Please design the housing that carries one ducted fan at the corner of a 2.6 kg quadcopter and is also its foot. We need 80 a year.

Datum: fan axis, ground at z = 0, x toward the frame.

- Fan shroud: 72.4 mm outside from z = 24 up, flaring to an 83 mm lip at z = 80. It must be gripped without play. Two ears at ±y, 2.2 thick across x, reach 43 from the axis between z = 38 and 62, with M3 holes at radius 40, z = 46. Its bore is 69.4.
- Frame arm: 16 thick and 80 high, ending at x = 60. A 5.2 mm tongue runs on to x = 48, and to x = 41 below z = 70. Its two holes, for M3 bolts in 4 mm steel sleeves, are at x = 53, z = 14 and 66.
- Three 3.4 mm motor wires arrive at z = 28, through a notch in the shroud's lower edge, and leave sideways near x = 52. The tongue is notched for them at that height, 11 mm high, from its end to x = 58.

The jet leaves downward and wants about 3,200 mm². A landing puts 250 N under the outer edge.

The housing has to grip a round shroud and join an arm, so I make one clamp do both. It is a ring with a 1.5 mm slit on the arm side, ending in a fork 5.8 mm wide. Two M3 bolts close the fork by 0.6 mm onto the tongue, which takes 0.6 / π = 0.2 mm off the ring's diameter.

It is printed in PETG, upright, so the layers run round the ring and along the cheeks. The bore narrows below the shroud from 69.4 to 64 mm, which gives the 3,217 mm² exit.

The outside swells from 82 mm at the foot to 94 at the waist, leaving nearly 4 mm outside the ear slots at that height. Those slots narrow from 2.6 mm at the rim to 2.4 round the ears, a push fit. A bolt through each ear has its head and nut in recesses.

The landing puts about 470 N on each arm bolt. The holes are reamed to 4.03 mm for steel sleeves. An 11 mm hole lets the wires out.

The part in build123d (millimetres):

```python
"""Nacelle."""

from build123d import *

HEIGHT = 80  # nacelles and arms
M3_CLEAR, NUT_POCKET, POCKET_DEPTH = 3.4, 5.7, 2.4
LEAD_IN = 0.5
FOOT_R, WAIST_R, WAIST_Z, RIM_R, RIM_ROUND = 41, 47, 47, 44.5, 1
EXIT_D = 64
ARM_T = 16
ARM_SEAM = 60
ARM_BLEND = 3
TONGUE_T, TONGUE_ROOT, SLIT = 5.2, 48, 1.5
TOE_X, TOE_Z = 41, 70  # below its top the tongue reaches further into the nacelle, and leaves 10 beyond its holes
PUSH_FIT = 0.2
TAKE_UP = 0.6  # the arm bolts close the fork by so much, which draws the slit ring 0.2 tight round the shroud
ARM_BOLT_X, ARM_BOLT_Z = 53, (14, 66)  # M3 x 25, whose ends stand 10 out of their nuts
ARM_SLEEVE_D = 4
ARM_HOLE = ARM_SLEEVE_D + 0.03  # reamed through cheeks and tongue at once
DIMPLE_Z, DIMPLE_D, DIMPLE_DEPTH = 52, 6, 0.5
WIRE_X, WIRE_Z, WIRE_HOLE = 52.5, 28, 11
WIRE_WAY, WIRE_BEND_W = 11, 13  # from the bore to the wire hole
RECESS_D, RECESS_TIP, RECESS_FLOOR, RECESS_FULL, EAR_GRIP = 7, 11, 13, 21, 9.8
BORE, SHROUD_D, LIP_D = 69.4, 72.4, 83  # a tip gap of 0.8, of which sintering, the clamp and run-out may use 0.55
SHROUD_Z = 24  # its lower end
SHROUD_PLAY = 0.4  # round the lip, and where the ears enter their slots
EAR_T, EAR_R, EAR_H, EAR_BOLT_R, EAR_Z = 2.2, 43, 16, 40, 46
WALL = 3
BOTTOM = (Align.CENTER, Align.CENTER, Align.MIN)


def flipped(points, x=1, y=1):
    return [(x * p[0], y * p[1]) for p in points]


def across(x, y, z):
    """A sketch plane square to y."""
    return Plane((x, y, z), x_dir=(1, 0, 0), z_dir=(0, 1 if y >= 0 else -1, 0))


def toe(play):
    """The hidden part of the tongue, from the side; its top slopes at 45 degrees."""
    rise = TONGUE_ROOT + LEAD_IN - TOE_X
    return [(x + play, z) for x, z in ((TOE_X, 0), (ARM_BOLT_X, 0), (ARM_BOLT_X, TOE_Z + rise), (TOE_X + rise, TOE_Z + rise), (TOE_X, TOE_Z))]


seat_r, lip_r = SHROUD_D / 2, (LIP_D + SHROUD_PLAY) / 2
lip_t = (SHROUD_D - BORE) / 2 + SHROUD_PLAY
with BuildPart() as nacelle:
    with BuildSketch(Plane.XZ):
        with BuildLine():
            ThreePointArc((FOOT_R, 0), (WAIST_R, WAIST_Z), (RIM_R, HEIGHT))
            Polyline((RIM_R, HEIGHT), (0, HEIGHT), (0, 0), (FOOT_R, 0))
        make_face()
    revolve(axis=Axis.Z, revolution_arc=360)
    # cheeks, blended into the barrel
    with Locations((ARM_SEAM / 2, 0, 0)):
        Box(ARM_SEAM, ARM_T, HEIGHT, align=BOTTOM)
    fillet([e for e in nacelle.edges() if abs(abs(e.center().Y) - ARM_T / 2) < 0.01 and e.geom_type != GeomType.LINE], ARM_BLEND)
    fillet([e for e in nacelle.edges().group_by(Axis.Z)[-1] if e.center().X < ARM_SEAM - 1], RIM_ROUND)
    # nozzle, shroud seat and lip seat
    with BuildSketch(Plane.XZ):
        Polygon((0, 0), (EXIT_D / 2, 0), (BORE / 2, SHROUD_Z), (seat_r, SHROUD_Z), (seat_r, HEIGHT - lip_t - lip_r + seat_r), (lip_r, HEIGHT - lip_t), (lip_r, HEIGHT), (0, HEIGHT), align=None)
    revolve(axis=Axis.Z, mode=Mode.SUBTRACT)
    # slit, and the fork for the frame's tongue
    fork = (TONGUE_T + TAKE_UP) / 2
    half = [(0, SLIT / 2), (TONGUE_ROOT, SLIT / 2), (TONGUE_ROOT, fork), (ARM_SEAM - LEAD_IN, fork), (ARM_SEAM, fork + LEAD_IN)]
    with BuildSketch():
        Polygon(*flipped(half, y=-1), *half[::-1], align=None)
    extrude(amount=HEIGHT, mode=Mode.SUBTRACT)
    with BuildSketch(Plane.XZ):
        Polygon(*toe(0), align=None)
    extrude(amount=fork, both=True, mode=Mode.SUBTRACT)
    # slots for the shroud's ears, which close in to a push fit
    seat = (EAR_T + PUSH_FIT) / 2
    slot = [(seat, EAR_Z - EAR_H / 2 - SHROUD_PLAY), (seat, EAR_Z + EAR_H / 2), ((EAR_T + SHROUD_PLAY) / 2, EAR_Z + EAR_H), ((EAR_T + SHROUD_PLAY) / 2, HEIGHT)]
    with BuildSketch(Plane.XZ):
        Polygon(*slot, *flipped(slot, x=-1)[::-1], align=None)
    extrude(amount=EAR_R + SHROUD_PLAY / 2, both=True, mode=Mode.SUBTRACT)
    # ear bolts: a teardrop recess and a nut pocket at each end
    for side in (1, -1):
        with BuildSketch(Plane.YZ.offset(side * RECESS_FLOOR)):
            with Locations((EAR_BOLT_R, EAR_Z), (-EAR_BOLT_R, EAR_Z)):
                Circle(RECESS_D / 2)
        extrude(amount=side * WAIST_R, mode=Mode.SUBTRACT)
        with BuildSketch(across(0, side * EAR_BOLT_R, EAR_Z)):
            with BuildLine():
                flank = RECESS_D / 2 + 0.1
                TangentArc((RECESS_FULL, flank), (RECESS_TIP, LEAD_IN), tangent=(-1, 0))
                TangentArc((RECESS_FULL, -flank), (RECESS_TIP, -LEAD_IN), tangent=(-1, 0))
                Line((RECESS_TIP, LEAD_IN), (RECESS_TIP, -LEAD_IN))
                Polyline((RECESS_FULL, flank), (WAIST_R, flank), (WAIST_R, -flank), (RECESS_FULL, -flank))
            make_face()
            mirror(about=Plane.YZ)
        extrude(amount=WAIST_R - EAR_BOLT_R, mode=Mode.SUBTRACT)
        with BuildSketch(Plane.YZ.offset(side * EAR_GRIP)):
            with Locations((EAR_BOLT_R, EAR_Z), (-EAR_BOLT_R, EAR_Z)):
                RegularPolygon(NUT_POCKET / 2, 6, major_radius=False, rotation=30)
        extrude(amount=side * (RECESS_FLOOR - EAR_GRIP), mode=Mode.SUBTRACT)
    with BuildSketch(Plane.YZ):
        with Locations((EAR_BOLT_R, EAR_Z), (-EAR_BOLT_R, EAR_Z)):
            Circle(M3_CLEAR / 2)
    extrude(amount=RECESS_FLOOR, both=True, mode=Mode.SUBTRACT)
    # arm bolts, which go in from either side, and the wire hole
    for side in (1, -1):
        with BuildSketch(*[across(ARM_BOLT_X, side * ARM_T / 2, z) for z in ARM_BOLT_Z]):
            RegularPolygon(NUT_POCKET / 2, 6, major_radius=False, rotation=30)
        extrude(amount=-POCKET_DEPTH, mode=Mode.SUBTRACT)
        with BuildSketch(across(ARM_BOLT_X, side * ARM_T / 2, DIMPLE_Z)):
            Circle(DIMPLE_D / 2)
        extrude(amount=-DIMPLE_DEPTH, mode=Mode.SUBTRACT)
    with BuildSketch(Plane.XZ):
        with Locations(*[(ARM_BOLT_X, z) for z in ARM_BOLT_Z]):
            Circle(ARM_HOLE / 2)
        with Locations((WIRE_X, WIRE_Z)):
            Circle(WIRE_HOLE / 2)
    extrude(amount=ARM_T, both=True, mode=Mode.SUBTRACT)
    with BuildSketch(Plane.YZ.offset(BORE / 2 - WALL)):
        with Locations((0, WIRE_Z)):
            RectangleRounded(WIRE_BEND_W, WIRE_WAY, WALL)
    extrude(amount=WIRE_X - BORE / 2 + WALL, mode=Mode.SUBTRACT)

result = nacelle.part
```
